- Last compound gear before the output of a small servo, greased.
- Measure from the underside of its wheel, z 0, on its own axis.
- It turns on a fixed 1.1 mm hardened pin, resting on another gear's end at z 0. A fixed boss of radius 1.75 starts at z 8.0.
- Driver, 6.25 mm away: module 0.34, 8 teeth, 23.5°, shift +0.2, z −0.4 to 3.0.
- Driven wheel, 6.65 mm away on the opposite side: module 0.475, 20 teeth, 23.5°, shift −0.1, z 3.1 to 7.85.
- On the driven wheel's axis stand a 2.5 mm shaft, which passes this gear's wheel, and a 10 mm bearing with its underside at z 8.0. Neither may be touched.
- Side walls leave radius 5.25; another wheel turns 0.4 mm below.
- 0.15 N m at stall on 6 V, about 210 rpm running free on 4.8 V. Yearly need: 50,000.

Of the gears on pins, this one has the hardest-worked teeth: 0.15 / 0.0019 = 79 N on the pinion at stall. I use PA6-GF30 and run the pinion's teeth along nearly the whole driven face, from z 2.8 to 7.8. Eight teeth suit the 6.65 mm centres and leave 0.9 mm of rim round the bore.

The wheel has 29 teeth and is 10.24 mm across. It clears the neighbouring shaft by 6.65 − 5.12 − 1.25 = 0.28 mm.

The pinion's tooth ends sweep under the bearing. A plain hub of radius 1.2 mm stands 0.1 mm above them and meets the fixed boss first, so the teeth never rub the bearing's ring.

The gear is injection moulded complete with its 1.12 mm bore. Three wells in the underside, 0.35 mm deep, hide the gate stubs from the wheel below.

CAD program (CadQuery, mm):

```python
"""Third gear."""

import math
import cadquery as cq


class Teeth:
    def __init__(self, module, count, shift, angle, foot, tip):
        self.module, self.count, self.shift = module, count, shift
        self.angle, self.foot, self.tip = angle, foot, tip


LEAD_IN = 0.3
THIRD_WHEEL = Teeth(0.34, 29, -0.31, 23.5, 4.59, 5.12)
THIRD_PINION = Teeth(0.475, 8, 0.1, 23.5, 1.72, 2.44)
BACKLASH = 0.03  # in each mesh; with the play of the bores it leaves the horn about one degree
END_FLOAT = 0.2
WHEEL_GAP = 0.4
PIN_PLAY = 0.02
MIDDLE_PIN_D = 1.1
FIRST_Z, FIRST_FACE = 17.95, 1.0
SECOND_Z = FIRST_Z + FIRST_FACE + WHEEL_GAP
SECOND_FACE = 1.7
THIRD_Z, THIRD_FACE = SECOND_Z + SECOND_FACE + WHEEL_GAP, 2.8
THRUST_HUB_R, THRUST_HUB_H = 1.2, 0.1
WHEEL_GATES = 3
WHEEL_GATE_R = 3.0
GATE_WELL_D = 1.3
GATE_WELL_DRAFT = 5
WHEEL_WELL_H = 0.35
UPPER_BEARING_Z = 29.45
MIDDLE_BOSS_Z = UPPER_BEARING_Z
FORWARD, BACK = 90, -90  # toward the driver, toward the driven wheel


def polar(r, degrees):
    return (r * math.cos(math.radians(degrees)), r * math.sin(math.radians(degrees)))


def half_tooth(teeth, r):
    """Half the angle that an involute tooth takes up at radius r, in degrees."""
    involute = lambda a: math.tan(a) - a
    alpha, pitch_r = math.radians(teeth.angle), teeth.module * teeth.count / 2
    thickness = teeth.module * (math.pi / 2 + 2 * teeth.shift * math.tan(alpha)) - BACKLASH / 2
    return math.degrees(thickness / (2 * pitch_r) + involute(alpha) - involute(math.acos(min(1, pitch_r * math.cos(alpha) / r))))


def base_radius(teeth):
    return teeth.module * teeth.count / 2 * math.cos(math.radians(teeth.angle))


def root_radius(teeth):
    """The bottom of the full round that joins two flanks at their feet."""
    half_gap = math.radians(180 / teeth.count - half_tooth(teeth, teeth.foot))
    lean = half_gap + math.acos(min(1, base_radius(teeth) / teeth.foot))
    return teeth.foot * (math.cos(half_gap) - math.sin(half_gap) * (1 - math.sin(lean)) / math.cos(lean))


def gear_outline(teeth, facing, gap=False):
    """A spur gear with fully rounded roots, and with a tooth, or a gap, toward the angle facing."""
    step, foot, tip = 360 / teeth.count, teeth.foot, teeth.tip
    base = max(foot, base_radius(teeth))
    flank = [(r, half_tooth(teeth, r)) for r in (base + (tip - base) * f for f in (0, 0.06, 0.2, 0.42, 0.7, 1))]
    at_foot, at_tip = flank[0][1], flank[-1][1]
    outline = cq.Workplane("XY").moveTo(*polar(foot, facing + step * gap / 2 - at_foot))
    for k in range(teeth.count):
        middle = facing + step * (k + gap / 2)
        if base > foot:
            outline = outline.lineTo(*polar(base, middle - at_foot))
        outline = (
            outline.spline([polar(r, middle - a) for r, a in flank[1:]], includeCurrent=True)
            .lineTo(*polar(tip, middle + at_tip))
            .spline([polar(r, middle + a) for r, a in flank[-2::-1]], includeCurrent=True)
        )
        if base > foot:
            outline = outline.lineTo(*polar(foot, middle + at_foot))
        outline = outline.threePointArc(polar(root_radius(teeth), middle + step / 2), polar(foot, middle + step - at_foot))
    return outline.close()


wheel = THIRD_WHEEL
wheel_facing = FORWARD
face = THIRD_FACE
pinion = THIRD_PINION
pinion_facing = BACK
length = MIDDLE_BOSS_Z - END_FLOAT / 2 - THIRD_Z
pin_d = MIDDLE_PIN_D
hub = THRUST_HUB_H

bore_r = (pin_d + PIN_PLAY) / 2

# wells for the gates
wells = (
    cq.Workplane("XY")
    .polarArray(WHEEL_GATE_R, 0, 360, WHEEL_GATES)
    .circle(GATE_WELL_D / 2)
    .extrude(WHEEL_WELL_H, taper=GATE_WELL_DRAFT)
)

# bore with its lead-in
bore = (
    cq.Workplane("XZ")
    .polyline([
        (0, 0),
        (bore_r + LEAD_IN / 2, 0),
        (bore_r, LEAD_IN / 2),
        (bore_r, length),
        (0, length),
    ])
    .close()
    .revolve(360, (0, 0), (0, 1))
)

gear = (
    gear_outline(wheel, wheel_facing, gap=True)
    .extrude(face)
    .union(gear_outline(pinion, pinion_facing).extrude(length - hub - face).translate((0, 0, face)))
    .union(cq.Workplane("XY").circle(THRUST_HUB_R).extrude(length))
    .cut(wells)
    .cut(bore)
)

result = gear
```
